This is the moving part of a relief valve on a sealed oil tank. It must open at 34 kPa and close again by itself. Heights count from the top of the valve's seat, a lip 0.4 mm wide round a 31.5 mm throat.

- A rubber ring, 35 mm outside and 2 mm thick, is glued under it and sinks 0.2 mm onto the lip.
- A web across the throat, from -12.5 to -5.5 mm, has a 7 mm guide bore.
- A spring of 9.3 mm inside diameter pushes down from the web's underside with 27 N. Its lower end, at -36.5 mm, rests on an M6 washer and two thin M6 nuts, which set the pressure.
- The hood's underside is at 15.5 mm; lift must stop at 6 mm.
- Below the web, 20 mm of diameter is free down to -60 mm.
- Oil and outdoor air; 600 a year.

With 27 N on a mean seat diameter of 31.9 mm, the valve opens at 27/799 = 0.034 MPa, as asked. Disc and guide post are one piece of brass C360, turned from bar, so the sealing face is square to the post.

The disc is 36 mm across and 3 mm thick, and backs the whole rubber ring. The post is 6.9 mm in the 7 mm guide: free to slide, yet held upright over 7 mm of length. It also passes the spring with room to spare.

The M6 thread reaches from -47.5 mm to a shoulder at -31.5 mm. The nuts can so move either way from their nominal place to trim the spring. On top, an 8 mm peg ends at 9.5 mm and meets the hood after exactly 6 mm of lift, so no separate stop is needed.

CAD program (OpenSCAD, mm):

```openscad
// Relief disc. Disc and guide post; the peg on top meets the hood at full lift.
// Heights here count from the top of the tank's cover: the top of the seat's lip, the brief's zero, lies at 302.5.

$fn = 96;

THIN_SEAL_T = 2;
HOOD_T = 2;
HOOD_TOP = 320;
HOUSING_TOP = 301;
WEB_Z = 290;
WEB_GUIDE = 7;
LIP_H = 1.5;
LIP_BITE = 0.2;
DISC_D = 36;
DISC_T = 3;
RELIEF_LIFT = 6;
RELIEF_SPRING_FITTED_LENGTH = 24;  // its nuts are set on the bench to open at 33 to 35 kPa
DISC_Z = HOUSING_TOP + LIP_H - LIP_BITE + THIN_SEAL_T;
RELIEF_SEAT_Z = WEB_Z - RELIEF_SPRING_FITTED_LENGTH;
RELIEF_THREAD_Z = [RELIEF_SEAT_Z - 11, RELIEF_SEAT_Z + 5];
THREAD_D = 6;
THREAD_PITCH = 1;
EDGE = 0.5;

// From the chamfered tip up to the DIN 76 relief at the shoulder, which is two pitches wide.
function male_thread(size, pitch, tip, shoulder) =
    let (r = size / 2, depth = 0.8 * pitch, relief = shoulder - 2 * pitch)
    [[r - depth, tip], [r, tip + depth], [r, relief], [r - depth, relief], [r - depth, shoulder]];

// Revolves an (r, z) section.
module round_piece(section) {
    rotate_extrude() polygon(section);
}

end = RELIEF_THREAD_Z[0];
shoulder = RELIEF_THREAD_Z[1];
post = WEB_GUIDE / 2 - 0.05;
top = HOOD_TOP - HOOD_T - RELIEF_LIFT;

round_piece(concat(
    [[0, end]],
    male_thread(THREAD_D, THREAD_PITCH, end, shoulder),
    [
        [THREAD_D / 2, shoulder],
        [post, shoulder + 1],
        [post, DISC_Z],
        [DISC_D / 2 - EDGE, DISC_Z],
        [DISC_D / 2, DISC_Z + EDGE],
        [DISC_D / 2, DISC_Z + DISC_T],
        [4, DISC_Z + DISC_T],
        [4, top],
        [0, top]
    ]
));
```
